Base of a robot's swinging column. Datum: swing axis and reducer's top face; x right, y forward, mm.
- Below, the reducer: pilot 135, six M10 on a 96 circle from 30°, 6 mm dowel at (48, 0) standing 10 proud, O-ring 50 x 2 round the axis.
- Above, two uprights: M12 at (±80, −22) and (±80, 20), 6 mm dowels at (±75, −1) and (±94, −48).
- Lift screw's lower bearing, 17 x 35 x 10, at (70, −160), free to float axially.
- Two M6 buffers at (±30, −110).
- Underneath: a stop block held by two M10 at y −177 and −203, which must slip 40 each way along x in a crash; a switch vane on two M6 at (±12, −145).
- M6 grease outlet at (0, 12); 8 mm setting pin at (0, −107).
- Covers leave 105.5 each side, but only 104 behind y −106, and y −219.5 to 95.5.
- Two bellows, 150 wide and 20 deep, stick to the top at y −208 and 82; nothing may stand up under them.
- Drive torque 930 N m, tilting 270 N m, 9 kN at the block.
- 300 a year.

Everything that swings is located from this plate, so it is 20 mm S235, laser cut from thicker stock, then faced and bored.

A 135 mm recess, 3 mm deep, centres it on the reducer. The dowel only clocks it: its slot is 8 x 6.03 mm and points at the axis, so the dowel's radius may be 1 mm out either way. Recess and slot are cut in one set-up. The six M10 screws carry the torque by friction, 930 / (6 x 0.048) = 3.2 kN each. In a crash the block's 9 kN, 190 mm out, makes 1710 N m; if all of it came through the reducer, they would carry 5.9 kN each. At a friction of 0.15 that takes 40 kN of preload, or 690 MPa in the thread, so they must be class 12.9.

The uprights' M12 screws come from below in counterbores, because the uprights stand on top of them.

The stop block's screws run in slots 91 mm long, which gives the 40 mm each way. A pocket 12 mm deep sinks their heads and leaves 8 mm of plate to clamp.

The bearing's seat is 13 mm deep for a 10 mm bearing, so the screw can grow with heat.

CAD program (FreeCAD, mm):

```python
"""Column foot. z = 0 is its underside, 3 mm below the reducer's top face."""

import FreeCAD as App
import Part
from FreeCAD import Vector
from math import cos, radians, sin, tan


def grid(us, vs):
    return [(u, v) for u in us for v in vs]


def both(size, middle=0):
    return (middle - size, middle + size)


def ring(circle, count, start=0, at=(0, 0)):
    turns = [radians(start + 360 * k / count) for k in range(count)]
    return [(at[0] + circle / 2 * cos(a), at[1] + circle / 2 * sin(a)) for a in turns]


PITCH = {3: 0.5, 4: 0.7, 5: 0.8, 6: 1, 8: 1.25, 10: 1.5, 12: 1.75, 16: 2, 20: 2.5}
CLEAR = {3: 3.4, 4: 4.5, 5: 5.5, 6: 6.6, 8: 9, 10: 11, 12: 13.5, 16: 17}
COUNTERBORE = {4: 8, 5: 9.5, 6: 11, 8: 14, 10: 17.5, 12: 20}
DRILL_POINT = 118
LEAD_IN = 0.5
DOWEL = 6
MASTER = 8.02  # each axis has two holes that a pin lines up, to zero its encoder
SKIN = 1.5
STAND_TOP = 380
BASE_T = 25
POST_H = 515
DECK_T = 15
FLOOR = STAND_TOP + BASE_T
CEILING = FLOOR + POST_H
DECK = CEILING + DECK_T
RV_OUT = 135
RV_OUT_BOLTS = ring(96, 6, 30)
RV_TOP = 48
FOOT_RING = (50, 2)
FOOT_DOWEL = (48, 0)
SWING_MASTER_AT = (0, -107)
GREASE_OUTLET = (0, 12)
FOOT_SLOT = (8, DOWEL + 0.03, 11)  # length, width, depth: it points at the swing axis, so the pilot centres the foot and the dowel only clocks it
SWING_STOP_R = 190
STOP_SLIP = 40
STOP_POCKET = 12
STOP_DOG_SCREWS = grid([0], both(13, -SWING_STOP_R))
LIMIT_R = 145
LIMIT_VANE_SCREWS = grid(both(12), [-LIMIT_R])
COLUMN_Z = DECK + 45
COLUMN_X = 107
INNER_X, PLATE = COLUMN_X - SKIN, 20
FOOT_RECESS = DECK + RV_TOP - COLUMN_Z
FOOT_Y = (-218, 93)
UPRIGHT_BOLTS, UPRIGHT_DOWELS = grid([80], (-22, 20)), [(75, -1), (94, -48)]
LIFT_SCREW_AT = (70, -160)
LIFT_BUFFERS = grid(both(30), [-110])
LIFT_BEARING = (17, 35, 10)


def on(side, level, pattern=((0, 0),)):
    """Places on the face that looks toward side ("+z", "-z"); the pattern gives x and y."""
    turn = App.Rotation(Vector(1, 0, 0), 0 if side == "+z" else 180)
    return [App.Placement(Vector(u, v, level), turn) for u, v in pattern]


def mirrored(pattern):
    return [(-u, v) for u, v in pattern] + list(pattern)


def block(u, v, span, r):
    """A box over the spans, with its upright edges rounded."""
    box = Part.makeBox(u[1] - u[0], v[1] - v[0], span[1] - span[0], Vector(u[0], v[0], span[0]))
    return box.makeFillet(r, [e for e in box.Edges if e.BoundBox.ZLength > 1])


def rod(d, z):
    return Part.makeCylinder(d / 2, z[1] - z[0], Vector(0, 0, z[0]))


def placed(tool, places):
    return [tool.transformed(place.toMatrix()) for place in places]


def point(d):
    return d / 2 / tan(radians(DRILL_POINT / 2))


def holes(places, d, depth):
    return placed(rod(d, (-depth, 0)), places)


def tapped(places, size, depth):
    """Blind threads, drilled three pitches deeper."""
    core, drilled = round(size - PITCH[size] + 0.01, 1), depth + 3 * PITCH[size]
    tip = Part.makeCone(0, core / 2, point(core), Vector(0, 0, -drilled - point(core)))
    tool = rod(size, (-depth, 0)).fuse(rod(core, (-drilled, -depth))).fuse(tip)
    return placed(tool, places)


def counterbored(places, size, sink, depth):
    tool = rod(COUNTERBORE[size], (-sink, 0)).fuse(rod(CLEAR[size], (-depth, -sink)))
    return placed(tool, places)


def seat(places, d, depth):
    """An H7 bore with its lead-in."""
    lead_in = Part.makeCone(d / 2, d / 2 + LEAD_IN, LEAD_IN, Vector(0, 0, -LEAD_IN))
    return placed(rod(d, (-depth, -LEAD_IN)).fuse(lead_in), places)


def slots(span, pattern, length, width):
    r = width / 2
    s = length / 2 - r
    wire = Part.Wire([
        Part.LineSegment(Vector(-s, -r, 0), Vector(s, -r, 0)).toShape(),
        Part.Arc(Vector(s, -r, 0), Vector(s + r, 0, 0), Vector(s, r, 0)).toShape(),
        Part.LineSegment(Vector(s, r, 0), Vector(-s, r, 0)).toShape(),
        Part.Arc(Vector(-s, r, 0), Vector(-s - r, 0, 0), Vector(-s, -r, 0)).toShape(),
    ])
    tool = Part.Face(wire).extrude(Vector(0, 0, span[1] - span[0]))
    return [tool.translated(Vector(u, v, span[0])) for u, v in pattern]


length, width, depth = FOOT_SLOT
foot = block(both(INNER_X - 2), FOOT_Y, (0, PLATE), 6)
foot = foot.cut(seat(on("-z", 0), RV_OUT, FOOT_RECESS))
foot = foot.cut(slots((FOOT_RECESS, FOOT_RECESS + depth), [FOOT_DOWEL], length, width))
slot_mouth = [e for e in foot.Edges
              if (e.CenterOfMass - Vector(*FOOT_DOWEL, FOOT_RECESS)).Length < length
              and e.BoundBox.ZLength < 0.01 and abs(e.CenterOfMass.z - FOOT_RECESS) < 0.01]
foot = foot.makeChamfer(LEAD_IN, slot_mouth)
foot = foot.cut(holes(on("-z", 0), FOOT_RING[0] + 2 * FOOT_RING[1], FOOT_RECESS + 1.5))  # for the O-ring round the reducer's bore
foot = foot.cut(holes(on("+z", PLATE, [GREASE_OUTLET]), 6, PLATE))  # inside that O-ring, above the gearing
foot = foot.cut(holes(on("+z", PLATE, RV_OUT_BOLTS), CLEAR[10], PLATE))
foot = foot.cut(holes(on("+z", PLATE, LIMIT_VANE_SCREWS), CLEAR[6], PLATE))
foot = foot.cut(counterbored(on("-z", 0, mirrored(UPRIGHT_BOLTS)), 12, 12.5, PLATE))
foot = foot.cut(holes(on("+z", PLATE, mirrored(UPRIGHT_DOWELS)), DOWEL + 0.02, PLATE))
foot = foot.cut(holes(on("+z", PLATE, [SWING_MASTER_AT]), MASTER, PLATE))
foot = foot.cut(block(both(STOP_SLIP + 11), both(24, -SWING_STOP_R), (PLATE - STOP_POCKET, PLATE), 10))
foot = foot.cut(slots((0, PLATE), STOP_DOG_SCREWS, 2 * STOP_SLIP + CLEAR[10], CLEAR[10]))  # the stop dog slips along these in a crash
foot = foot.cut(seat(on("+z", PLATE, [LIFT_SCREW_AT]), LIFT_BEARING[1], 13))
foot = foot.cut(holes(on("+z", PLATE, [LIFT_SCREW_AT]), 29, 15))
foot = foot.cut(tapped(on("+z", PLATE, LIFT_BUFFERS), 6, 12))

result = foot.removeSplitter()
Part.show(result)
```
